Four magnets are glued to the rotor of a blade motor, 28.5 mm across their outsides. If one cracks or comes loose in a blade strike, nothing may touch the stator.

- A brass ring, 28.56 mm across and 1.5 mm thick, closes each end of the rotor. The rings' outer faces are 43 mm apart.
- The stator's bore is 30.0 mm; at least 0.4 mm must stay free all round.
- Top speed is 4,000 rpm. Each magnet weighs 12 g, with its mass at radius 12.9 mm.
- The piece lies in the air gap, so it must not short the magnets' field.
- It must not work its way off lengthwise.
- 20,000 a year.

Whatever holds the magnets widens the magnetic gap, so it should be thin and non-magnetic. I take drawn 304 tube with a 0.2 mm wall, annealed after drawing, and cut it to length. Cold drawing leaves 304 slightly magnetic; annealing undoes that, and softens the ends for rolling.

A loose magnet pulls with 0.012 × 0.0129 × 419² = 27 N. Spread over its outer face that is about 0.04 MPa, and the hoop stress is 0.04 × 14.4/0.2 = 3 MPa. Strength doesn't set the wall.

The bore is 28.6 mm. It slides over the brass rings with 0.04 mm of play, so they centre it, and it leaves 0.05 mm over the magnets for glue. The outside is 29.0 mm, with 0.5 mm free to the stator.

Once the tube is on the rotor, both ends are rolled inward over the rings, to radius 13.3 mm. These lips lock it lengthwise and close the ends against chips.

The part in OpenSCAD (millimetres):

```openscad
// Magnet sleeve. It sits on both thrust rings, and its ends are rolled over them.

$fn = 192;

SHEET_T = 0.5;  // the rotor's steel core, between the brass rings; it is stacked to its height within 0.3, by a sheet more or less
SHEETS = 80;
STACK_L = SHEET_T * SHEETS;
SLEEVE_D = 29;  // air gap 0.5
SLEEVE_WALL = 0.2;
SLEEVE_LIP = 1.2;
THRUST_T = 1.5;

r = SLEEVE_D / 2;
bore = SLEEVE_D / 2 - SLEEVE_WALL;
length = STACK_L + 2 * THRUST_T;
lip = r - SLEEVE_LIP;
bend = 0.9 * SLEEVE_WALL;

// Points of a quarter circle about (u, v), counterclockwise from the angle start.
function quarter(u, v, radius, start, steps = 12) =
    [for (i = [0 : steps])
        let (a = start + 90 * i / steps)
        [u + radius * cos(a), v + radius * sin(a)]];

module sleeve() {
    rotate_extrude()
        polygon(concat(
            [[lip, 0], [lip, -SLEEVE_WALL]],
            quarter(r - bend, -SLEEVE_WALL + bend, bend, -90),
            quarter(r - bend, length + SLEEVE_WALL - bend, bend, 0),
            [[lip, length + SLEEVE_WALL], [lip, length], [bore, length], [bore, 0]]
        ));
}

sleeve();
```
